Forty times a year we need a housing that is lowered over the finished slides of a mask aligner's stage and carries the mask drawer above them. It stands on a floor 176 deep and 180 wide with a spigot 159.4 square and four M4 threads in its rim (x = -84, y = -45 and 60; x = 82, y = ±84); from the floor's centre and rim (x to the rear), an indicator 44 across at z = 52 and a micrometer at z = 12 face the front, a second micrometer at z = 12 passes the right side, and the left side passes a lift screw (x = 0, z = 45, its dial read against a line on this side), a lever (x = 25, up to z = 77) and a third micrometer, 20 across and fitted last (x = -44, z = 83.5), all but the front micrometer shifting ±5, while three 4 mm hoses leave at the rear. In the right front corner (x = -81, y = -83) a lock post 8 across rises to z = 58 from a boss 10 across and 5 high. The drawer, about 1 kg, pulls 150 out of the front and runs dry on an anodised aluminium runner whose flanges reach 83.9 to each side between z = 110.5 and 116.4, under a mask holder at z = 124.2. From the left side an M5 clamp (x = 15, z = 120.3) holds the drawer, and an M6 latch (x = -15, z = 104) stops the runner.

The housing is a square tube with openings, so I start from 180 x 180 x 10 box section in 6061 and mill the rest. A solid block would weigh 176 x 180 x 124 mm x 2.7 g/cm³ = 10.6 kg, and most of it would be cut away.

The windows for the right micrometer, lift screw and lever run out through the bottom edge, so the housing drops over them. The third micrometer comes later, and its window is closed all round.

The front is open from z = 11 to 59. The ledge below takes two of the four M4 screws. Above, a band ties the side walls together, arched to z = 78 over the indicator. The arch is 56 wide, which leaves 1 mm beside the indicator when the slide is fully over.

The drawer's tracks are milled into the side walls, 6.1 high and 84 from the middle. The flanges have 0.2 of play in height and 0.1 at each side, and 6 mm of wall remains outside them. If the tracks were painted black like the rest of the inside, the dry runner would rub through the paint, gall on the 6061 and shed dust beside the wafer. So I have the housing hard-anodised after milling, 0.03 thick, with its threads masked, and keep the tracks and the walls above them free of paint. Half of that coat grows outward, which takes 0.03 of the play in height and 0.015 at each side, and leaves 0.17 and 0.085.

The part in build123d (millimetres):

```python
"""Stage housing. Milled from box section 180 x 180 x 10."""

from build123d import *

UP = (0, 0, 1)
REAR = (1, 0, 0)
FAR = (0, 1, 0)
CUT = Mode.SUBTRACT
CLEARANCE = {3: 3.4, 4: 4.5, 5: 5.5, 6: 6.6, 8: 9}


def at(point, way=UP, across=None):
    """A place whose z points along way, and whose x along across."""
    return Location(Plane(point, x_dir=across, z_dir=way))


def both(size, middle=0):
    return middle - size, middle + size


def spots(points, z, way=UP):
    return [at((x, y, z), way) for x, y in points]


ALIGN = 5
STAGE_L, STAGE_W, STAGE_BORE = 176, 180, 160
FLOOR_Z = 137
FLOOR_RIM = 5
FLOOR_LAND = 10
X_SLIDE_Z = FLOOR_Z + FLOOR_LAND
X_SLIDE_H = 16
Y_WAY_Z = X_SLIDE_Z + X_SLIDE_H + 1
Y_SLIDE_Z = Y_WAY_Z + 1
Y_SLIDE_H = 15
LIFT_Z = Y_SLIDE_Z + Y_SLIDE_H
LIFT_AXIS = 7
LEVER_T = 6
LEVER_X = 28
LEVER_Z = 10
THETA_R = 44
THETA_Z = 45.5
INDICATOR_ARCH = (28, 220)
HOUSING_Z, HOUSING_H, HOUSING_R, LEDGE_H, NOTCH_X, NOTCH_TOP = FLOOR_Z + FLOOR_RIM, 124, 1.5, 11, 69, 59
LIFT_INDEX, ENGRAVED = (-32, -12), 0.15
HOUSING_PORTS = {"CONTACT": (-20, 39), "BALL": (0, 29), "WAFER": (20, 19)}  # y, z in the rear wall
HOUSING_SCREWS = ((-84, -45), (-84, 60), (82, -84), (82, 84))
LOCK_POST = (-81, -83)
LOCK_POST_D = 8
LOCK_BOSS_D = 10
MOUTH_HALF = STAGE_BORE / 2 + 0.5
GUIDE_PLAY = 0.1
RUNNER_Z = 240
FLANGE_Y, FLANGE_Z, RUNNER_PLAY = (73, 83.9), (12.5, 18.4), 0.2  # of the runner; the play in its tracks leaves room for the anodising
HOLDER_CLAMP_X = 15
HOLDER_CLAMP_Z = 262.3
LATCH_X = -15
LATCH_Z = 246
MOUTH_Z, TRACK_HALF, TRACK_R = RUNNER_Z - 0.5 - HOUSING_Z, FLANGE_Y[1] + GUIDE_PLAY, 13
TRACK_Z = (RUNNER_Z + FLANGE_Z[0] - HOUSING_Z, RUNNER_Z + FLANGE_Z[1] + RUNNER_PLAY - HOUSING_Z)


def block(x, y, z, radius=0, mode=Mode.ADD, plane=Plane.XY):
    """A pad or pocket between the given limits, its upright corners rounded."""
    with BuildSketch(plane.offset(z[0])) as outline:
        with Locations(((x[0] + x[1]) / 2, (y[0] + y[1]) / 2)):
            if radius:
                RectangleRounded(x[1] - x[0], y[1] - y[0], radius)
            else:
                Rectangle(x[1] - x[0], y[1] - y[0])
    extrude(outline.sketch, z[1] - z[0], dir=plane.z_dir, mode=mode)


def outline(corners):
    """A face through corners (u, v) or (u, v, radius)."""
    with BuildSketch() as sketch:
        Polygon(*[corner[:2] for corner in corners], align=None)
        for u, v, radius in (corner for corner in corners if len(corner) == 3):
            fillet(sketch.vertices().sort_by_distance((u, v, 0))[0], radius)
    return sketch.sketch


def prism(corners, span, plane=Plane.XY, mode=Mode.ADD):
    extrude(plane.offset(span[0]) * outline(corners), span[1] - span[0], dir=plane.z_dir, mode=mode)


def disc(d, z, centre=(0, 0), mode=Mode.ADD):
    with Locations((*centre, (z[0] + z[1]) / 2)):
        Cylinder(d / 2, z[1] - z[0], mode=mode)


def drill(places, d, depth, mode=CUT):
    with Locations(*places):
        Cylinder(d / 2, depth, align=(Align.CENTER, Align.CENTER, Align.MAX), mode=mode)


with BuildPart() as housing:
    block(both(STAGE_L / 2), both(STAGE_W / 2), (0, HOUSING_H), HOUSING_R)
    block(both(STAGE_BORE / 2), both(STAGE_BORE / 2), (0, HOUSING_H), mode=CUT)
    # Open front and notched rear corners
    block((-STAGE_L, -NOTCH_X), (LEDGE_H, NOTCH_TOP), both(STAGE_W), 2.2, CUT, Plane.XZ)
    for y in both(STAGE_W / 2):
        block((NOTCH_X, STAGE_L), (LEDGE_H, NOTCH_TOP), both(13, y), 2.2, CUT, Plane.XZ)
    drill([at((STAGE_L / 2, y, z), REAR) for y, z in HOUSING_PORTS.values()], 5, (STAGE_L - STAGE_BORE) / 2)
    # Window of the right micrometer
    block(both(21), (-5, 27), (0, STAGE_W), 2.2, CUT, Plane.XZ)
    # Ways out for the front and left micrometers, the lift screw and the lever, and the line for the lift screw's dial
    block((-STAGE_L, 0), both(17), (0, LEDGE_H + 1), mode=CUT)
    block(both(ALIGN + 12, -THETA_R), both(12, LIFT_Z + THETA_Z - HOUSING_Z), (-STAGE_W, 0), 8, CUT, Plane.XZ)
    (left, right), low, high = both(ALIGN + 1.5 + LEVER_T / 2, LEVER_X - LEVER_T / 2), LIFT_Z + LIFT_AXIS + 6 - HOUSING_Z, LIFT_Z + LEVER_Z + 32 - HOUSING_Z
    prism([(-ALIGN - 6, -10), (right, -10), (right, high, 4.5), (left, high, 4.5), (left, low, 2), (-ALIGN - 6, low, 4.5)], (-STAGE_W, 0), Plane.XZ, CUT)
    block(LIFT_INDEX, both(ENGRAVED, LIFT_Z + LIFT_AXIS - HOUSING_Z), (-STAGE_W, ENGRAVED - STAGE_W / 2), 0, CUT, Plane.XZ)
    # Mouth and tracks of the drawer, and the threads of its clamp and latch
    # The runner slides dry here: hard-anodised 0.03 thick, threads masked, no paint
    block((-STAGE_L, MOUTH_HALF), both(MOUTH_HALF), (MOUTH_Z, HOUSING_H), 5.5, CUT)
    block((-STAGE_L, STAGE_BORE / 2), both(TRACK_HALF), TRACK_Z, TRACK_R, CUT)
    for x, z, size in ((HOLDER_CLAMP_X, HOLDER_CLAMP_Z, 5), (LATCH_X, LATCH_Z, 6)):
        drill([at((x, STAGE_W / 2, z - HOUSING_Z), FAR)], size, STAGE_W / 2 - MOUTH_HALF)
    # Arch before the lift indicator
    block(both(INDICATOR_ARCH[0]), (NOTCH_TOP - 20, INDICATOR_ARCH[1] - HOUSING_Z), (-STAGE_L, 0), 12, CUT, Plane.YZ)
    drill(spots(HOUSING_SCREWS, LEDGE_H), CLEARANCE[4], LEDGE_H)
    # The ledge covers the lock post's boss and steadies its shank
    disc(LOCK_BOSS_D + 0.6, (0, FLOOR_LAND - FLOOR_RIM + 0.5), LOCK_POST, CUT)
    disc(LOCK_POST_D + 0.2, (0, LEDGE_H), LOCK_POST, CUT)

result = housing.part
```
